This board is the playing surface of a small pool table, under a 1 mm cloth. Positions are from its centre.
- Four aprons surround it, with inner faces at x = ±333 and y = ±173 mm. Each has a groove 5 mm deep and 6.3 mm high for board and cloth together.
- Cushion noses stand 23 mm in from the aprons. Balls are 25 mm.
- Six ball troughs, 34 mm wide inside, hang below it at x = 0 and ±311 mm, and run 108 mm in from each long apron.
- Balls must drop at the four corners and at the middle of each long side. A ball rolling along a long cushion must pass the middle pocket.
- Leg heads bear up on its underside at x = ±195 to ±268 mm, within 9 mm of the long aprons, and along x = ±268 mm up to 62 mm in from them, with up to 530 N at one leg.
- Dry indoor use; 20,000 a year.

The bed has to be flat, cheap and held all round, so it is 5 mm MDF, cut on the CNC router. With the cloth it is 6 mm thick and has 0.3 mm of play in the groove. At 675.4 x 355.4 mm it enters each groove by 4.7 mm and stops 0.3 mm short of the bottom.

The corner holes are 38 mm across, centred 22 mm from both aprons, which leaves 3 mm of board beside each apron. The middle pockets are 38 mm notches, open at the edge and ending 29 mm from the apron. A ball on the cushion runs with its centre 23 + 12.5 = 35.5 mm from the apron, so it passes the notch by 6.5 mm.

The legs push up partly beside the groove, where the bending arm is short, and partly further in. That seat still needs a load test. The face stays bare for the cloth's glue.

The part in CadQuery (millimetres):

```python
"""Bed."""

import cadquery as cq

LENGTH, WIDTH = 690, 370
BOARD = 12
SHEET = 5
INNER_X, INNER_Y = LENGTH / 2 - BOARD, WIDTH / 2 - BOARD
GROOVE, GROOVE_PLAY = 5, 0.3  # depth, and play across and behind the sheet
POCKET_D, POCKET_INSET, SIDE_DROP = 38, 22, 29  # the side holes end 29 from the apron, clear of a ball on the cushion
POCKET_X, POCKET_Y, SIDE_POCKET_Y = INNER_X - POCKET_INSET, INNER_Y - POCKET_INSET, INNER_Y - SIDE_DROP + POCKET_D / 2
CORNER_POCKETS = [(x, y) for y in (-POCKET_Y, POCKET_Y) for x in (-POCKET_X, POCKET_X)]
BED_SIZE = (2 * (INNER_X + GROOVE - GROOVE_PLAY), 2 * (INNER_Y + GROOVE - GROOVE_PLAY))
thickness = SHEET

bed = (
    cq.Workplane("XY")
    .rect(*BED_SIZE)
    .pushPoints(CORNER_POCKETS)
    .circle(POCKET_D / 2)
    .extrude(thickness)
    .faces(">Z")
    .workplane()
    .pushPoints([(0, y * (SIDE_POCKET_Y + POCKET_D / 2)) for y in (-1, 1)])
    .slot2D(2 * POCKET_D, POCKET_D, 90)
    .cutThruAll()
)

result = bed
```
